Design the sheet for one stator tooth with its share of the yoke. Twelve teeth form the ring, each a stack 28 mm long, and each is wound before the ring is closed.

From the motor's axis: the rotor is 25.4 mm across and needs 0.3 mm of running gap. The frame's bore is 54 mm, and it is shrunk on hot with 0.08 mm of interference on diameter. Each tooth takes 63 turns of wire, 0.513 mm over the enamel, in layers of up to 15, with 0.86 mm of insulation between wire and iron.

A tooth carries 1.5e-4 Wb at up to 333 Hz, and half of that turns off into the yoke on each side. The stack must hold together while it is wound, and neighbouring teeth must hold each other until the frame is on. We need 40.3 million sheets a year.

At 333 Hz solid iron would heat up, so the tooth is built from 0.5 mm M400-50A sheet, 56 to a stack, blanked in a progressive die.

The tooth is 3.8 mm wide: 1.5e-4 Wb / (3.8 · 28 mm²) = 1.4 T, which leaves some room before saturation. The yoke is 3 mm deep behind the tooth, but its inner face is flat, so at the joint only 2.2 mm is left: 0.75e-4 Wb / (2.2 · 28 mm²) = 1.2 T, still less than in the tooth. Between shoe and yoke there are 9.8 mm. Fifteen turns and two insulation walls need 9.4. The wire goes on from outside, so the slot mouth can stay at 1.6 mm, measured at the bore.

Two 1 mm pegs, half-sheared 0.3 mm high and 0.02 mm oversize, press into the sheet beside them. The stack therefore needs no weld or glue. With pegs on every sheet, though, the first sheet of each stack would lock onto the stack before it in the die. So that one sheet in 56, `first_sheet` in the program, has two 1 mm holes, punched right through, in place of its pegs. The next sheet's pegs press 0.3 mm deep into them, with the same 0.02 mm, and end 0.2 mm below the outer face. The program's result is the sheet with pegs, as the other 55 are. In the yoke, a round tongue of 0.48 mm radius enters a groove of 0.5 mm. Its centre lies just past the joint, so it locks. The outside is 54.08 mm across, for the shrink fit.

CAD program (build123d, mm):

```python
"""Lamination."""

import math
from build123d import *

GLUE = 0.02
TEETH = 12
SHEET_T = 0.5
STATOR_D, STATOR_BORE, SHRINK_FIT = 54, 26, 0.08
TOOTH_W, SHOE_BACK, YOKE_FACE, SLOT_MOUTH = 3.8, 14.2, 24, 1.8  # the mouth is nominal: it measures 1.6 at the bore
TONGUE_AT, TONGUE_R, TONGUE_LEAD = 25.9, 0.5, 0.6  # its centre lies 0.6 degrees past the joint, so that it locks in its groove
INTERLOCKS, INTERLOCK_D, INTERLOCK_H, INTERLOCK_FIT = [(17, 0), (24.5, 0)], 1, 0.3, 0.02  # half-sheared pegs
ON_FLOOR = (Align.CENTER, Align.CENTER, Align.MIN)


def tan(degrees):
    return math.tan(math.radians(degrees))


def polar(radius, degrees):
    return (radius * math.cos(math.radians(degrees)), radius * math.sin(math.radians(degrees)))


def outline(points, plane=Plane.XZ):
    """A closed sketch through (a, b) corners; (a, b, radius) is a rounded one."""
    with BuildSketch(plane) as sketch:
        with BuildLine():
            Polyline([p[:2] for p in points], close=True)
        make_face()
        for a, b, radius in (p for p in points if len(p) == 3):
            fillet(sketch.vertices().sort_by_distance((a, b, 0))[0], radius)
    return sketch.sketch


HALF_PITCH = 180 / TEETH


def both_sides(points):
    return points + [(p[0], -p[1], *p[2:]) for p in reversed(points)]


far, tip = STATOR_D / 2 + 1, STATOR_BORE / 2 * tan(HALF_PITCH) - SLOT_MOUTH / 2
side = [(far, far * tan(HALF_PITCH)), (YOKE_FACE, YOKE_FACE * tan(HALF_PITCH)), (YOKE_FACE, TOOTH_W / 2, 0.25), (SHOE_BACK, TOOTH_W / 2, 0.25), (SHOE_BACK - 0.5, tip, 0.25), (STATOR_BORE / 2 - 1, tip)]
with BuildPart() as first_sheet:  # one in 56: punched right through, so that it doesn't lock onto the stack before it in the die
    with BuildSketch():
        add(outline(both_sides(side), Plane.XY))
        Circle((STATOR_D + SHRINK_FIT) / 2, mode=Mode.INTERSECT)
        Circle(STATOR_BORE / 2, mode=Mode.SUBTRACT)
        with Locations(polar(TONGUE_AT, TONGUE_LEAD + HALF_PITCH)):
            Circle(TONGUE_R - GLUE)
        with Locations(polar(TONGUE_AT, TONGUE_LEAD - HALF_PITCH)):
            Circle(TONGUE_R, mode=Mode.SUBTRACT)
    extrude(amount=SHEET_T)
    with Locations(INTERLOCKS):
        Cylinder(INTERLOCK_D / 2, SHEET_T, align=ON_FLOOR, mode=Mode.SUBTRACT)
with BuildPart() as lamination:  # the other 55 have pegs in place of the holes
    add(first_sheet.part)
    with Locations(INTERLOCKS):
        Cylinder((INTERLOCK_D + INTERLOCK_FIT) / 2, SHEET_T + INTERLOCK_H, align=ON_FLOOR)
        Cylinder(INTERLOCK_D / 2, INTERLOCK_H, align=ON_FLOOR, mode=Mode.SUBTRACT)

result = lamination.part
```
